- Upper half of the housing of a drone's hand-tilted camera.
- Datum: middle of the tilt axis; x across, y aft, z up.
- Lower half: meets at z 0. Its edge is at x ±15.4 at y -11.5, ±16.5 from y -2 to 4, and ±12.8 at y 15. It has 1.6 mm holes at x ±7, y 6.5.
- Fixed trunnions: 6 mm across, from x ±11.7 to the bracket's arms at x ±17.45, with 7.4 mm shoulders from ±13.9 to ±15. Stop tabs at x ±12 to ±14.4 reach 6.5 mm from the axis.
- A 6 x 1 mm O-ring on the right trunnion (negative x), beside the arm, must give about 10 mN m of friction.
- Front plate: its tab, 8 mm wide, lies at y -10 to -9 and ends at z 14.85.
- Room behind, up to z 9: 18.5 mm from the axis at mid-width, at any tilt.
- A knock of 20 N on the camera; 200,000 a year.

The trunnions are fixed, so the housing has to close round them. Splitting it at the tilt axis does that, and lets each half leave its mould without slides. This half is black ABS, injection moulded, with walls of about 1 mm.

Half-bores of 6.2 mm run on the trunnions. On the right the bore opens to 7.7 mm from x -16.3 outward. The O-ring's 1 mm cord then has 0.85 mm, a squeeze of 15 %, which sets the friction without an adjusting screw. The ends stand at x ±17.25, 0.2 mm from the arms, and the side walls lie just outside the shoulders, so that a sideways knock can reach both arms.

Two 3.2 mm bosses over the lower half's holes take 1.4 mm tapping screws from below, so the top stays plain. A slot inside the front edge holds the front plate's tab with 0.1 mm to spare. Its rear face takes part of a knock on the camera.

The model, in CadQuery:

```python
"""Barrel top."""

import math
import cadquery as cq

SIDES = (1, -1)
WALL, SMALL_WALL = 1.05, 0.95
RIB_DRAFT = 0.6
GAP = 0.1  # between mouldings that meet at a seam
PILOT_D = 1.1
PILOT_DEPTH = 4.7
BOSS_D = 3.2
BARREL_ROWS = [(-11.5, 15.4, 15.5, 17.0, 8.5), (-8, 16.2, 16.8, 17.8, 9), (-2, 16.5, 17.7, 17.9, 9.5), (4, 16.5, 17.2, 17.2, 9.5),
               (9, 16.0, 15.0, 15.0, 9), (13, 14.6, 11.4, 11.4, 7.5), (15, 12.8, 8.4, 8.4, 6)]
BARREL_SLANT = (-20, -12, 0, 18, 40, 55, 90)  # of the skin at each row
BARREL_FRONT, BARREL_LEAN = BARREL_ROWS[0][0], 1.6  # how far the sides lean in
FACE_ROWS = [(-9, 1.25), (-12, 1.3), (-14.6, 1.45), (-15.7, 2.1), (-16.2, 3.5)]  # y, inset from the barrel's mouth
FACE_TAB_HALF = 4
FACE_TAB_T = 1.0
FACE_TAB_H = 0.6
BARREL_SCREW_AT = (7, 6.5)
TRUNNION_D = 6
FORK_X = 17.45
RING_SEAT_D = 7.7
RING_SEAT_X = 16.3
BARREL_END_X = FORK_X - 0.2


def slope(angle):
    return math.tan(math.radians(angle))


def block(half_width, y0, y1, z0, z1):
    """A box centred on x = 0."""
    return cq.Workplane("XY", origin=(0, y0, z0)).box(2 * half_width, y1 - y0, z1 - z0, centered=(True, False, False))


def barrel_skin(inset=0.0):
    sections = []
    for k, (y, width, top, _, radius) in enumerate(BARREL_ROWS):
        end = (k == len(BARREL_ROWS) - 1) - (k == 0)
        thick, shift = (1.15 * inset, 0.2 * inset) if end < 0 else (1.05 * inset, inset * slope(BARREL_SLANT[k] / 2))
        tip = math.radians(end * RIB_DRAFT)
        plane = cq.Plane(origin=(0, y - shift, 0), xDir=(1, 0, 0), normal=(0, -math.cos(tip), -math.sin(tip)))

        # the rounded corner runs from the leaning side to the flat top
        lean = math.atan2(BARREL_LEAN, top + 2 * thick)
        middle = (lean + math.pi / 2) / 2
        cx = width - BARREL_LEAN - radius * math.tan(math.pi / 4 - lean / 2)
        cz = top - radius
        r = radius - thick
        foot = width - thick * math.tan(lean) - thick / math.cos(lean)
        x0, z0 = cx + r * math.cos(lean), cz + r * math.sin(lean)
        x1, z1 = cx + r * math.cos(middle), cz + r * math.sin(middle)
        sections.append(
            cq.Workplane(plane)
            .moveTo(foot, -thick)
            .lineTo(x0, z0)
            .threePointArc((x1, z1), (cx, cz + r))
            .lineTo(-cx, cz + r)
            .threePointArc((-x1, z1), (-x0, z0))
            .lineTo(-foot, -thick)
            .close()
            .val()
        )
    return cq.Workplane(obj=cq.Solid.makeLoft(sections))


def trunnion_bore():
    """Through both sides of the barrel. The friction ring has its seat on the right; the left trunnion, which carries the lead, runs plain."""
    bore, end = TRUNNION_D / 2 + 0.1, BARREL_END_X + 0.5
    start = cq.Workplane("YZ", origin=(-end, 0, 0))
    seat = cq.Workplane("YZ", origin=(-end, 0, 0)).circle(RING_SEAT_D / 2).extrude(end - RING_SEAT_X)
    return start.circle(bore).extrude(2 * end).union(seat)


def pilot():
    """Cored hole for a tapping screw, with its lead-in."""
    r = PILOT_D / 2
    return (
        cq.Workplane("XZ")
        .polyline([(0, -0.1), (r + 0.25, -0.1), (r, 0.3), (r, PILOT_DEPTH), (0, PILOT_DEPTH)])
        .close()
        .revolve(360, (0, 0, 0), (0, 1, 0))
    )


back = FACE_ROWS[0][0]
mouth_top = BARREL_ROWS[0][2]
edge = mouth_top - FACE_ROWS[0][1]
screws = [(side * BARREL_SCREW_AT[0], BARREL_SCREW_AT[1]) for side in SIDES]

room = barrel_skin(SMALL_WALL)
boss = cq.Solid.makeCone(BOSS_D / 2, BOSS_D / 2 + 20 * slope(RIB_DRAFT), 20)
for x, y in screws:
    room = room.cut(cq.Workplane(obj=boss.translate(cq.Vector(x, y, 0))))
room = (
    room
    .cut(block(FACE_TAB_HALF + 1.2, BARREL_FRONT - 1, back + GAP + WALL, edge - 0.8, 20))  # seat of the face's tab
    .union(block(6, BARREL_FRONT - 2, back + GAP, 10, mouth_top - FACE_ROWS[0][1] + GAP / 2))
    .union(block(FACE_TAB_HALF + GAP, back - FACE_TAB_T - GAP, back + GAP, edge - 1, edge + FACE_TAB_H + GAP))
)

shell = barrel_skin()
ring_r = RING_SEAT_D / 2 + WALL
for side in SIDES:
    shell = shell.union(
        cq.Workplane("YZ", origin=(side * (RING_SEAT_X - 0.6), 0, 0))
        .moveTo(ring_r, 0)
        .threePointArc((0, ring_r), (-ring_r, 0))
        .close()
        .extrude(side * (BARREL_END_X - RING_SEAT_X + 0.6))
    )
shell = shell.cut(room).cut(trunnion_bore())
for x, y in screws:
    shell = shell.cut(pilot().translate((x, y, 0)))

result = shell
```
